Upper front of a benchtop chiller, above a removable air grille. It carries the controls and covers the electrics. Datum: x from the middle, y back from the cabinet's front face, z from the bench.

- Side posts: inner sides at x ±95; flanges with M4 nuts face forward at y 16, x ±82, z 326 and 529.
- Shelf rim, also at y 16: M4 nuts at x ±62, z 325.5 take the studs of two grille magnets, which clamp this part.
- Grille: front at y 0, top at z 335, with an 87 mm wide finger notch in the middle. Its filter ends at z 316.
- Control surround, 141 × 115 mm, centred at z 429.5. Its back needs 131 mm across, 44 below centre and 49 above. Four 2.2 mm screws from behind: x ±18, 52.4 above and below centre.
- Deck rim: hangs in front down to z 520.
- Earth: the electrics carry 115 V mains. A 6.3 × 0.8 mm tab, spot-welded to the back of the face at x 40, z 352, takes this part's own earth lead.

Keys are pressed with 5 N. A buzzer inside must be heard. Wiped with 70 % ethanol; 2,000 yearly.

The face must be flush with the grille at y 0, yet its fixings lie at y 16. So the sheet steps back 15 mm at both ends: by a 45° slope above, by a level ledge below. The upper screws then hide behind the deck's rim and the lower ones behind the grille.

It is 1 mm steel DC01, laser cut, bent and powder coated. The earth tab, which isn't drawn here, is welded on before coating and its blade masked, since screws through coated sheet can't be relied on to earth it. At 188 mm wide it leaves 1 mm to each post. Side flanges 14 mm deep stiffen the face against key presses; a 1 mm relief at each of their ends keeps them from tearing at the neighbouring bends.

The opening is 132 × 96.5 mm, smaller than the surround, which therefore covers its edge. Four 2.6 mm holes take the surround's screws, and six of 4.5 mm take post screws and magnet studs.

The buzzer sounds through three 24 × 5 mm slots in the ledge. They open downward above the grille's notch, where drips from above don't enter. The lower lip ends at z 313.5 and laps the filter by 2.5 mm.

CAD program (OpenSCAD, mm):

```openscad
// Fascia.

$fn = 96;
eps = 0.01;

BOTH = [-1, 1];

SKIN = 1;
PANEL_TOP = 537;
GRILLE_HALF = 94;
GRILLE_TOP = 335;
GRILLE_DEPTH = 14;
LIP_Y = 15;
CREASE_Z = [496, 511];
SHELF_Z = 313.5;
SURROUND_Z = 429.5;
SURROUND_W = 141;
SURROUND_H = 115;
SURROUND_ARC = 200;
SURROUND_POSTS = [for (s = BOTH, t = BOTH) [s * 18, t * 52.4]];
FASCIA_SCREWS = [for (s = BOTH, z = [326, 529]) [s * 82, LIP_Y, z]];  // behind the grille and the deck's rim
MAGNETS = [for (s = BOTH) [s * 62, LIP_Y, SHELF_Z + 12]];

low = GRILLE_TOP + 1;
x = GRILLE_HALF;

function unit(angle) = [cos(angle), sin(angle)];

// The direction to the left of the path's segment i.
function left(path, i) =
    let (v = path[i + 1] - path[i]) atan2(v[1], v[0]) + 90;

// The line at a distance d to the left of a path, with an arc at each bend.
function edge(path, d, t, r) =
    let (last = len(path) - 1)
    [
        path[0] + d * unit(left(path, 0)),
        for (i = [1 : last - 1])
            let (
                a = left(path, i - 1),
                b = left(path, i),
                turn = (b - a + 540) % 360 - 180,
                k = turn > 0 ? r + t : -r,
                centre = path[i] + (unit(a) + unit(b)) * k / (1 + cos(turn)),
                steps = ceil(abs(turn) * $fn / 360)
            )
            for (j = [0 : steps])
                centre - (k - d) * unit(a + turn * j / steps),
        path[last] + d * unit(left(path, last - 1))
    ];

// Section of a sheet that lies to the left of a path and is bent at each corner.
module strip(path, t = SKIN, r = SKIN) {
    front = edge(path, 0, t, r);
    back = edge(path, t, t, r);
    polygon(concat(front, [for (i = [len(back) - 1 : -1 : 0]) back[i]]));
}

// Holes that run back from their seats.
module holes(seats, d, depth = 4) {
    for (p = seats)
        translate(p)
            rotate([-90, 0, 0])
                translate([0, 0, -eps])
                    cylinder(d = d, h = depth + eps);
}

// The outline of the surround: straight sides, arched top and bottom.
module barrel(inset) {
    r = max(10 - inset, 2);
    offset(r = r)
        offset(delta = -r)
            intersection() {
                square([SURROUND_W - 2 * inset, 2 * SURROUND_H], center = true);
                intersection_for (s = BOTH)
                    translate([0, s * (SURROUND_ARC - SURROUND_H / 2)])
                        circle(SURROUND_ARC - inset, $fn = 720);
            }
}

module slot(length, width) {
    hull()
        for (s = BOTH)
            translate([s * (length - width) / 2, 0])
                circle(d = width);
}

module panel() {
    difference() {
        rotate([90, 0, 90])
            linear_extrude(2 * x, center = true)
                strip([
                    [LIP_Y, PANEL_TOP], [LIP_Y, CREASE_Z[1]], [0, CREASE_Z[0]],
                    [0, low], [LIP_Y, low], [LIP_Y, SHELF_Z]
                ]);

        // bend reliefs
        for (s = BOTH)
            translate([s > 0 ? x - 2 * SKIN : -x - eps, -eps, low + 3])
                cube([2 * SKIN + eps, SKIN + 2 * eps, CREASE_Z[0] - low - 6]);
    }
}

module flanges() {
    translate([0, 0, low + 4])
        linear_extrude(CREASE_Z[0] - low - 8)
            strip([[-x, GRILLE_DEPTH], [-x, 0], [x, 0], [x, GRILLE_DEPTH]]);
}

difference() {
    union() {
        panel();
        flanges();
    }

    holes(concat(FASCIA_SCREWS, MAGNETS), 4.5);

    // the buzzer sounds through these
    for (i = [-1 : 1])
        translate([i * 28, (LIP_Y + SKIN) / 2, low - eps])
            linear_extrude(SKIN + 2 * eps)
                slot(24, 5);

    // the surround's opening and its posts
    translate([0, SKIN + eps, SURROUND_Z])
        rotate([90, 0, 0])
            linear_extrude(SKIN + 2 * eps) {
                intersection() {
                    barrel(4.5);
                    translate([0, 1.25])
                        square([SURROUND_W, 96.5], center = true);
                }
                for (p = SURROUND_POSTS)
                    translate(p)
                        circle(1.3);
            }
}
```
